Needed at 28,800 a year, this part draws and expels the air that moves liquid in one channel of a 96-channel pipetting head. It slides through a greased O-ring made for a 4 mm rod, set in the top 1.6 mm of a block in a gland 6.6 mm across, with a 4.5 mm chamber below. At its upper end it is trapped: a retainer plate has a 4.3 mm hole with a recess from above, 6.5 mm across and 2.03 mm deep, and a flat plate lies on top. With the plates raised, their joint is 51 mm above the block's top, and the part must still fill the ring. They then come down 40 mm, and 46 mm below the block's top a nozzle ends. Starting from rest takes about 5.4 N.

The length comes from both ends of the stroke. At 56 mm the part reaches 5 mm into the block when raised, 3.4 mm past the ring's lower edge. Lowered by 40 mm it stands 45 mm deep, 1 mm short of the nozzle.

A head 6 mm across and 2 mm high fits the recess with 0.03 mm of end play. At a reversal that loses up to 0.03 x 12.57 = 0.38 µL, which the drive has to make up. The head has 0.25 mm of room all round and the shank 0.15 mm, so the piston centres itself in its ring.

A small head on a plain shank is what cold heading makes quickly from wire, without turning most of a 6 mm bar into chips. The shank is then ground to 4 mm, as the ring seals on it. The lower end tapers to 3.2 mm at 20 degrees and opens the ring without cutting it. Stainless 304 heads well and doesn't rust in damp air.

CAD program (build123d, mm):

```python
"""Piston."""

from build123d import *

PISTON_D = 4
PISTON_L = 56
PISTON_HEAD_D = 6
PISTON_HEAD_H = 2


def turned(*profile):
    with BuildPart() as body:
        with BuildSketch(Plane.XZ):
            Polygon(*profile, align=None)
        revolve(axis=Axis.Z)
    return body.part


PISTON_SHANK = [(PISTON_D / 2 - 0.4, 0), (PISTON_D / 2, 1.1), (PISTON_D / 2, PISTON_L - PISTON_HEAD_H)]  # led into its O-ring at 20 degrees

result = turned((0, 0), *PISTON_SHANK, (PISTON_HEAD_D / 2, PISTON_L - PISTON_HEAD_H), (PISTON_HEAD_D / 2, PISTON_L), (0, PISTON_L))
```
